Please design the cutter for a slurry distributor that chops straw and twine at its outlets. Two per machine, 300 a year.

An arm carries the cutter round under a flat, hard steel plate with 50.8 mm holes, 303 mm from the rotor's axis and 18 degrees apart. Datum is that plate's face. The arm's top is 18.7 mm below it, with a tapped 3/4-10 hole 278 mm from the axis. The chamber wall is at 373 mm and the rotor's hub reaches out to 66 mm.

The cutter slides on the plate and must cover each hole completely as it passes. The rotor runs both ways and can put 1.8 kN on one cutter; slurry presses it to the plate with 800 N. The edge should not wear at one spot only, and wear has to be made up by packing under the cutter.

A round disc that is free to turn cuts equally well both ways, and the plate rolls it round so that the whole rim wears. At 178 mm across it sweeps from 189 to 367 mm radius, past both sides of the holes, and stays 6 mm off the chamber wall.

The wide face lies on the plate. Behind it the rim tapers to 140 mm, which gives an edge of about 40°, with a 0.3 mm land so that it doesn't chip. The disc is 16 mm thick and leaves 2.7 mm above the arm for shims.

It turns on the head of a countersunk 3/4-10 screw. The seat is an 82° cone, deep enough to keep the head 2 mm under the sliding face. The 20.5 mm bore clears the thread, so only the plain cone carries the load.

Stainless 420 hardens and resists manure. The disc is turned from a slug, hardened, then ground on both faces and the bevel.

The model, in CadQuery:

```python
"""Knife."""

from math import radians, tan
import cadquery as cq

M8 = 8
M10 = 10
D34 = 19.05
FLAT_HEAD = {M8: (17.92, 90, 5), M10: (22.4, 90, 6), D34: (36.5, 82, 12.7)}  # across, angle, key; M8 and M10 are ISO 10642 heads
FLAT_SINK = 0.3
KNIFE_D = 178
KNIFE_BACK = 140
KNIFE_T = 16
KNIFE_LAND = 0.3
KNIFE_BORE, KNIFE_PLAY, KNIFE_HEAD_SINK = 20.5, 0.15, 2  # the knife turns on the plain cone of its screw's head; its bore clears the thread


def sink_d(d, sink=FLAT_SINK):
    """Mouth of a countersink that puts a flat head this far under the face."""
    across, angle, _ = FLAT_HEAD[d]
    return across + 2 * sink * tan(radians(angle / 2))


KNIFE_SINK = sink_d(D34, KNIFE_HEAD_SINK + KNIFE_PLAY)

knife = (
    cq.Workplane("XZ")
    .polyline([(0, 0), (0, -KNIFE_T), (KNIFE_BACK / 2, -KNIFE_T), (KNIFE_D / 2, -KNIFE_LAND), (KNIFE_D / 2, 0)])
    .close()
    .revolve(360, (0, 0, 0), (0, 1, 0))
    .faces(">Z")
    .workplane(origin=(0, 0, 0))
    .cskHole(KNIFE_BORE, KNIFE_SINK, 82)
)

result = knife
```
